Between a breaker's handle and its snap springs sits a rocking yoke; 100,000 a year. Origin is its pivot axis with the handle upright; y toward the supply, z forward, x across, in mm. It rocks 18° toward the supply and 14.5° back.

- Frame: 23.7 between its legs. A 4 mm stud at each side reaches in 1.35. The toggle's knee and the springs, out to x = ±9.95, sweep through the pivot line, so nothing may cross there.
- Main springs: two, of 1.3 wire, hooked at x = ±6.7, z = 31.7. Each pulls toward the pivot with an estimated 101 N at worst, still to be tested.
- Handle: insulating, rests at z = 31.7, with a slot 6.2 × 1.5 at y = 0 reaching z = 39.4. Up to 70 N by hand.
- Reset pin: 3 in diameter with a 2.2 riveted tail, at y = 10.7, z = 23.
- Fixed stop pin: 4 in diameter, at y = 8.8, z = 17 when the yoke is at its supply end.

The yoke must straddle the toggle and leave its middle free, so it is a U of 1.2 mm steel with its bridge at the front. The legs are 21 mm apart inside and 23.4 mm outside, which leaves 0.15 mm a side in the frame.

Each leg ends in an open half-round notch that sits on its stud. The springs pull it home, so the yoke drops in from the front and needs no pin across the knee's path.

A tab 5.8 mm wide, bent up from the bridge, enters the handle's slot. Each spring hooks over a 1.9 mm land between two 2.5 mm holes. Its shear stress is 101 / (2 × 1.9 × 1.2) = 22 MPa. These holes lie less than 1 mm from the bends and would distort if pierced first, so they are drilled after bending.

A hollow in the supply-side edge of each leg meets the stop pin. Because the yoke rubs on the studs and strikes this pin, it is C45 hardened to 40 HRC, then zinc-plated. At this hardness hydrogen from the plating bath could crack it under the springs' steady pull, so it is baked at about 200 °C within four hours of plating, before it is passivated.

The part in CadQuery (millimetres):

```python
"""Yoke. Upright, about its pivot. The throat of each leg meets the stop pin at ON."""

from math import acos, cos, degrees, radians, sin
import cadquery as cq

LENGTH, WIDTH = 150, 67
SIDE = WIDTH / 2
T = 1.2  # strip of frame, yoke, links, carriers, latch and catch
PIN = 3
STOUT_PIN = 4
PLAY = 0.1
EYE = 3.5
TAILS = {PIN: 2.2, STOUT_PIN: 3}
YOKE_IN = 10.5
SPRING_X = 6.7
CRADLE_PIN, STOP_PIN, YOKE_PIN = cq.Vector(19.5, 46.5), cq.Vector(18.6, 54.5), cq.Vector(5, 41)
YOKE_R = 30.5
SKIRT_R = 36
TAB_HALF = 2.9
TAB_TOP = 39
YOKE_BEND = 1.8
RAMP = 21
ON, OFF = -18, 10.5  # degrees of the handle from upright
TRIPPED = -16.5
BOTH = (1, -1)
CORNERS = [(i, j) for i in BOTH for j in BOTH]
HOOK_D, HOOK_HOLES = 2.5, [(i * SPRING_X, j * 2.2) for i, j in CORNERS]


def turned(point, angle, about=(0, 0)):
    about = cq.Vector(about)
    arm = cq.Vector(point) - about
    c, s = cos(radians(angle)), sin(radians(angle))
    return cq.Vector(arm.x * c - arm.y * s, arm.x * s + arm.y * c) + about


def on_ramp(out, up):
    """A point beside the cradle's ramp, from where this meets the stop pin after a trip."""
    return turned(STOP_PIN, -TRIPPED, CRADLE_PIN) + turned((out - STOUT_PIN / 2, up), RAMP)


RESET_AT_OFF = on_ramp(PIN / 2, 12.7)
RESET_PIN = turned(RESET_AT_OFF - YOKE_PIN, -OFF)  # in the upright yoke


def outline(*rounds):
    """The side outline drawn anticlockwise round (centre, radius) circles; a negative radius is a hollow."""
    rounds = [(cq.Vector(centre), r) for centre, r in rounds]
    runs = []
    for (a, ra), (b, rb) in zip(rounds, rounds[1:] + rounds[:1]):
        out = turned((b - a).normalized(), -degrees(acos((ra - rb) / (b - a).Length)))
        runs.append((a + out * ra, b + out * rb))
    line = cq.Workplane("YZ").moveTo(runs[0][0].x, runs[0][0].y)
    for (_, end), (onward, _) in zip(runs, runs[1:] + runs[:1]):
        line = line.lineTo(end.x, end.y)
        if (onward - end).Length > 1e-4:
            line = line.tangentArcPoint(onward, relative=False)
    return line.close()


def hood(half, top, r, bottom=-10):
    """A long block with its two upper edges rounded."""
    return (
        cq.Workplane("XY", origin=(0, 0, bottom))
        .box(2 * half, LENGTH, top - bottom, centered=(True, True, False))
        .edges("|Y and >Z")
        .fillet(r)
    )


rear, front, notch, top = -5, 9, STOUT_PIN / 2 + 0.05, YOKE_R + T / 2
throat = turned(STOP_PIN - YOKE_PIN, -ON) + turned((0.5, 0), -25)

side = outline(
    ((rear + 1.2, -3), 1.2),
    ((0, -0.05), -notch),
    ((-rear - 1.2, -3), 1.2),
    (throat, -STOUT_PIN / 2 - 0.5),
    (RESET_PIN, EYE),
    ((front + 1, 27.6), -1),
    ((front, SKIRT_R), 0),
    ((rear, SKIRT_R), 0),
).extrude(SIDE, both=True)
channel = hood(YOKE_IN + T, YOKE_R + T, YOKE_BEND + T).cut(hood(YOKE_IN, YOKE_R, YOKE_BEND))
yoke = channel.intersect(side)

# A shouldered pin passes the first leg, and its tail is riveted in the second.
pin_axis = cq.Workplane("YZ").moveTo(RESET_PIN.x, RESET_PIN.y)
yoke = yoke.cut(pin_axis.circle((TAILS[PIN] + PLAY) / 2).extrude(SIDE, both=True))
pin_axis = cq.Workplane("YZ").moveTo(RESET_PIN.x, RESET_PIN.y)
yoke = yoke.cut(pin_axis.circle((PIN + PLAY) / 2).extrude(-SIDE))

yoke = yoke.cut(
    cq.Workplane("XY", origin=(0, (rear + 3) / 2, YOKE_R - 1))
    .rect(2 * (TAB_HALF + 1.5), 3 - rear)
    .extrude(SKIRT_R - YOKE_R + 1)
)

bend_y, bend_z = T / 2 + YOKE_BEND, top + T / 2 + YOKE_BEND
tab = (
    cq.Workplane("YZ")
    .moveTo(4, top - T / 2)
    .lineTo(bend_y, top - T / 2)
    .tangentArcPoint((-T / 2, bend_z), relative=False)
    .lineTo(-T / 2, TAB_TOP)
    .lineTo(T / 2, TAB_TOP)
    .lineTo(T / 2, bend_z)
    .tangentArcPoint((bend_y, top + T / 2), relative=False)
    .lineTo(4, top + T / 2)
    .close()
    .extrude(TAB_HALF, both=True)
)
yoke = yoke.union(tab)

# each spring hooks over the bridge between two holes
yoke = yoke.cut(cq.Workplane("XY").pushPoints(HOOK_HOLES).circle(HOOK_D / 2).extrude(SKIRT_R))

result = yoke
```
